Needed: 100 a year of the upper sheet of a disposable culture plate, which forms 96 wells over a membrane. Datum: plate centre, mm.

- Outline as a microplate: 127.76 x 85.48, R3.18, with a 5 mm cut corner at -X, +Y. Jig pins, 3 across, at (-60, 6) and (60, 0).
- Wells on a centred 12 x 8 grid, 9 pitch. Each is shut by a soft stopper, 6.3 across, that reaches 3 into it. About 200 µL must fit below the stopper.
- Twelve M3 hose barbs screw in at X ±9, ±27, ±45, Y ±38. Seated on its washer, a barb reaches 9.6 below the top face. It may not touch the membrane, which lies 0.1 under this sheet.
- The underside is bonded with tape and must be smooth.
- Pressure: 0.3 bar. Sterile, 37 °C.

Thickness settles both the well volume and the barbs. With 6 mm wells, 28.3 mm² x (10 - 3) gives 198 µL under the stopper. At 10 thick, a seated barb ends 0.4 above the underside and 0.5 above the membrane.

Cast acrylic sheet varies too much in thickness to trust with that gap. So 12 mm sheet is faced down to 10 from the top, and the untouched underside takes the tape. Wells and ports are drilled, the outline is milled, and the sheet is annealed at 80 °C so that it does not craze.

The 6 mm bore squeezes each stopper by 0.15 a side. At 0.3 bar a stopper is pushed with 0.03 x 28.3 = 0.85 N. Walls between wells are 3 mm. The twelve port holes are threaded through the full depth.

The model, in CadQuery:

```python
"""Well layer."""

import cadquery as cq

SIDES = (-1, 1)
CHANNELS = 6
PLATE_L = 127.76
PLATE_W = 85.48
PLATE_R = 3.18
PLATE_CUT = 5  # the cut corner marks well A1
WELL_T = 10
WELL_D, WELL_PITCH, WELL_ROWS = 6, 9, 8
LANE_X = [(k - (CHANNELS - 1) / 2) * 2 * WELL_PITCH for k in range(CHANNELS)]
PORT_Y = 38
CHIP_PORT_AT = [(x, s * PORT_Y) for s in SIDES for x in LANE_X]
ALIGN_D, ALIGN_X, KEY_Y = 3, 60, 6  # holes for the bonding jig; the left one is off the middle, so a sheet put on the wrong way round lies plainly 6 mm off or askew
KEY_AT = (-ALIGN_X, KEY_Y)
ALIGN_AT = [KEY_AT, (ALIGN_X, 0)]
LANE_WELLS = [(s * (-1) ** row * WELL_PITCH / 2, ((WELL_ROWS - 1) / 2 - row) * WELL_PITCH) for row in range(WELL_ROWS) for s in SIDES]
WELL_AT = [(lane + x, y) for lane in LANE_X for x, y in LANE_WELLS]


def plate(thick):
    return (
        cq.Workplane("XY")
        .box(PLATE_L, PLATE_W, thick, centered=(True, True, False))
        .edges("|Z and (>X or <Y)")
        .fillet(PLATE_R)
        .edges("|Z and <X and >Y")
        .chamfer(PLATE_CUT)
        .faces(">Z")
        .workplane(origin=(0, 0, thick))
        .pushPoints(ALIGN_AT)
        .hole(ALIGN_D)
    )


thick = WELL_T

layer = (
    plate(thick)
    .faces(">Z")
    .workplane(origin=(0, 0, thick))
    .pushPoints(WELL_AT)
    .hole(WELL_D)
    .faces(">Z")
    .workplane(origin=(0, 0, thick))
    .pushPoints(CHIP_PORT_AT)
    .hole(3)
)

result = layer
```
